- Keeps the stop button of a patient's handset from being pressed by bedding or a careless grip, yet lets a finger reach it at once.
- Datum: the ledge in the handset's window on which the guard rests, at the button's axis; up is toward the user.
- Window: 24.4 × 22.4 mm above the ledge, 21.4 × 19.4 mm below it.
- Button: 11 mm diameter, top 0.5 mm above the ledge, 2 mm of travel.
- Switch body: its top is 7.9 mm below the ledge.
- Load: a finger's push; glued in.
- One in each handset, 100 a year.

A finger has to reach the button, and a flat object must not. I sink the button in a dish. The rim stands 1.6 mm above the ledge, so the button's top lies 1.1 mm below it.

The dish opens at 19.5 × 17.5 mm and narrows to 16 × 14 at its floor, so its sloping sides lead a fingertip in. The floor is 3.1 mm below the ledge. A fully pressed button still stands 1.6 mm above it, so the finger never bottoms out first.

A 24 × 22 mm flange rests on the ledge and takes the push. The 21 × 19 mm neck centres the guard with 0.2 mm all round. It reaches 4.5 mm down, well clear of the switch. The button's hole is 11.8 mm, which leaves 0.4 mm all round against rubbing.

Sintered PA12 forms dish, flange and neck in one piece, and is dyed dark grey.

CAD program (build123d, mm):

```python
"""Button guard. Sinks the start and stop button below its rim; z = 0 is the window's ledge, on which the flange rests."""

from build123d import *

BUTTON_D = 11
WINDOW = (24, 22)
WINDOW_DEEP = 4.5
MIN_Z = (Align.CENTER, Align.CENTER, Align.MIN)
MAX_Z = (Align.CENTER, Align.CENTER, Align.MAX)

with BuildPart() as guard:
    Box(*WINDOW, 1.6, align=MIN_Z)
    Box(WINDOW[0] - 3, WINDOW[1] - 3, WINDOW_DEEP, align=MAX_Z)
    with BuildSketch(Plane.XY.offset(1.6)):
        Rectangle(WINDOW[0] - 4.5, WINDOW[1] - 4.5)
    with BuildSketch(Plane.XY.offset(1.4 - WINDOW_DEEP)):
        Rectangle(WINDOW[0] - 8, WINDOW[1] - 8)
    loft(mode=Mode.SUBTRACT)
    Hole(BUTTON_D / 2 + 0.4)

result = guard.part
```
